- Job: carries the two wheels and gearmotors of one axle under a mobile robot. 100 a year; one piece must suit both axles.
- Datum: middle of the top seat, y across the robot.
- Above: either four posts at x ±35, y ±60, or a pivot block at x ±35, y ±19, all on M6.
- Wheel axis: 54 mm below the seat. Wheel hubs seat at y ±125, facing out.
- Each gearbox, 62 mm square, seats flat on the inside. Hub and gearbox share a 40 mm pilot bore, entering 4 mm from outside and 3 mm from inside. Four M5 x 25 screws on a 70 mm circle, at 45°, pass a 6 mm hub flange and the beam into 13 mm deep threads.
- Load, upward at a wheel (y = 200): 800 N under the posts, 500 N at both wheels under the pivot block; doubled in a jolt.
- Room: x ±52; the floor is 130 mm below the seat.

Two legs facing outward and one seat on top make a channel, so I fold it from one plate and need no welds that would pull the hub bores out of line.

The two pilots take 7 mm of the bore, so the plate is 8 mm. The M5 screws then have 11 mm of thread. With posts on top, the web bends over a 140 mm lever: 800 x 140 / 819 mm³ = 137 MPa, or 273 MPa in a jolt. S355 holds that; 6 mm plate would see 486 MPa. The pivot block gives less: 500 x 181 / 819 = 110 MPa.

The inner bend radius is 15 mm. The bend ends 23 mm below the seat, exactly where the gearbox's upper edge begins, so the gearbox lies on flat metal.

The beam is 90 mm wide, and its legs end 36 mm above the floor. All holes are drilled in a jig after folding, which puts both hub bores on one axis whatever the bend's error. Both patterns of M6 holes are in every beam. It is powder coated, with both 40 mm bores masked: a coat of 0.08 mm would close them by 0.16 mm, and the hub's pilot has only 0.04 mm of play.

The model, in FreeCAD:

```python
"""Axle beam."""

import math
import FreeCAD as App
import Part
from FreeCAD import Vector

CLEAR = {5: 5.5, 6: 6.6}
WHEEL_R = 76
BEAM_T, BEAM_R, BEAM_W, BEAM_Y, BEAM_TOP, BEAM_LOW = 8, 15, 90, 125, 130, 36
GEAR_PILOT = 40
GEAR_PCD = 70
POST_PITCH = (70, 120)
ROCK_SCREW_Y = 19

BEAM_INSIDE = BEAM_Y - BEAM_T


def both(v):
    return (-v, v)


def beam_sheet():
    """Upside down: the web's top is z = 0."""
    x = -BEAM_W / 2
    height = BEAM_TOP - BEAM_LOW
    bend_y, bend_z = BEAM_INSIDE - BEAM_R, BEAM_T + BEAM_R

    def line(y0, z0, y1, z1):
        return Part.LineSegment(Vector(x, y0, z0), Vector(x, y1, z1)).toShape()

    def bend(side, r):
        m = r * math.sqrt(0.5)
        return Part.Arc(Vector(x, side * (bend_y + r), bend_z),
                        Vector(x, side * (bend_y + m), bend_z - m),
                        Vector(x, side * bend_y, bend_z - r)).toShape()

    section = Part.Wire([
        line(-BEAM_Y, height, -BEAM_Y, bend_z),
        bend(-1, BEAM_R + BEAM_T),
        line(-bend_y, 0, bend_y, 0),
        bend(1, BEAM_R + BEAM_T),
        line(BEAM_Y, bend_z, BEAM_Y, height),
        line(BEAM_Y, height, BEAM_INSIDE, height),
        line(BEAM_INSIDE, height, BEAM_INSIDE, bend_z),
        bend(1, BEAM_R),
        line(bend_y, BEAM_T, -bend_y, BEAM_T),
        bend(-1, BEAM_R),
        line(-BEAM_INSIDE, bend_z, -BEAM_INSIDE, height),
        line(-BEAM_INSIDE, height, -BEAM_Y, height),
    ])
    return Part.Face(section).extrude(Vector(BEAM_W, 0, 0))


def beam_holes():
    hub_z = BEAM_TOP - WHEEL_R

    def across(d, x, z):
        """A hole along y through both flanges."""
        return Part.makeCylinder(d / 2, 2 * (BEAM_Y + 1), Vector(x, -BEAM_Y - 1, z), Vector(0, 1, 0))

    tools = [across(GEAR_PILOT, 0, hub_z)]
    for k in range(4):
        a = math.radians(45 + k * 90)
        tools.append(across(CLEAR[5], GEAR_PCD / 2 * math.cos(a), hub_z + GEAR_PCD / 2 * math.sin(a)))
    for x in both(POST_PITCH[0] / 2):
        for y in both(POST_PITCH[1] / 2) + both(ROCK_SCREW_Y):
            tools.append(Part.makeCylinder(CLEAR[6] / 2, BEAM_T + 2, Vector(x, y, -1)))
    return tools


def make_axle_beam():
    return beam_sheet().cut(beam_holes())


result = make_axle_beam()
Part.show(result)
```
